- Decoration: a small raised yellow cuff just above the right wrist of a robot figurine.
- Datum: the wrist's pivot, on the surface of the yellow film that covers the flat arm; x right, y up.
- A rubber bush of 3.3 mm surrounds the pivot and must stay uncovered.
- The cuff belongs above the bush, with its lower edge at y = 1.8 and its middle near x = 0.3.
- With the hand fully raised, the hand's wire binding passes 0.7 mm above the film. A light brush is acceptable; jamming is not.
- It should stand out visibly, by 0.8 to 1 mm, and span no more than 5 mm.
- 20 a year, indoors.

A rigid cuff tall enough to be seen would stop the raised hand, so this one has to give way. I make it a hollow arch of 0.15 mm polyester tape, laser-cut as a strip 1.4 mm wide and about 5 mm long, and formed by hand.

From each foot the strip turns up 40 degrees over a 0.5 mm radius. After a short flank it goes over the top in one curve of 1.6 mm inside radius. The arch spans 4.6 mm and stands 0.87 mm high. The binding therefore brushes its crown by nearly 0.2 mm, and the film yields.

With its lower edge at y = 1.8, it stays 0.15 mm off the bush. The feet are the weak point: each is 0.6 mm long and sticks on only 0.84 mm². Longer feet would hold better, but the 5 mm span lets the two grow by only about 0.4 mm together; any more would flatten the arch. A cuff that comes off is cheap to replace.

CAD program (CadQuery, mm):

```python
"""Cuff tape.

The origin is the middle of the left foot's outer end, on the film: x = -2, y = 2.5 from the wrist's pivot. x points right, y up and z away from the arm.
"""

from math import copysign, cos, radians, sin
import cadquery as cq

TAPE = 0.15  # yellow insulating tape; polyester, as a laser can't cut PVC
CUFF_W = 1.4
CUFF_FOOT = 0.6
CUFF_SLOPE = 40
CUFF_FLANK = 0.3
CUFF_FOLD_R = 0.5
CUFF_R = 1.6
CUFF_MOVES = [CUFF_FOOT, (CUFF_SLOPE, CUFF_FOLD_R), CUFF_FLANK, (-2 * CUFF_SLOPE, CUFF_R), CUFF_FLANK, (CUFF_SLOPE, CUFF_FOLD_R), CUFF_FOOT]


def polar(r, angle):
    return cq.Vector(r * cos(radians(angle)), r * sin(radians(angle)))


def strip_section(thickness, start, angle, moves):
    """Edge view of bent sheet. The moves follow its middle: a length, or (angle to the left, inside radius)."""
    at = cq.Vector(*start)
    left, right = [], []
    for move in moves:
        if isinstance(move, tuple):
            turn, radius = move
            r = copysign(radius + thickness / 2, turn)
            centre = at + polar(r, angle + 90)
            angles = [angle + turn * k / 2 for k in range(3)]
            places = [(centre - polar(r, a + 90), a) for a in angles]
        else:
            places = [(at, angle), (at + polar(move, angle), angle)]
        left.append([(p + polar(thickness / 2, a + 90)).toTuple()[:2] for p, a in places])
        right.append([(p - polar(thickness / 2, a + 90)).toTuple()[:2] for p, a in places])
        at, angle = places[-1]

    # out along the right side, across the end and back along the left
    end = [right[-1][-1], left[-1][-1]]
    section = cq.Workplane("XZ").moveTo(*right[0][0])
    for run in right + [end] + [points[::-1] for points in reversed(left)]:
        if len(run) == 3:
            section = section.threePointArc(run[1], run[2])
        else:
            section = section.lineTo(*run[1])
    return section.close()


section = strip_section(TAPE, (0, TAPE / 2), 0, CUFF_MOVES)
result = section.extrude(CUFF_W / 2, both=True)
```
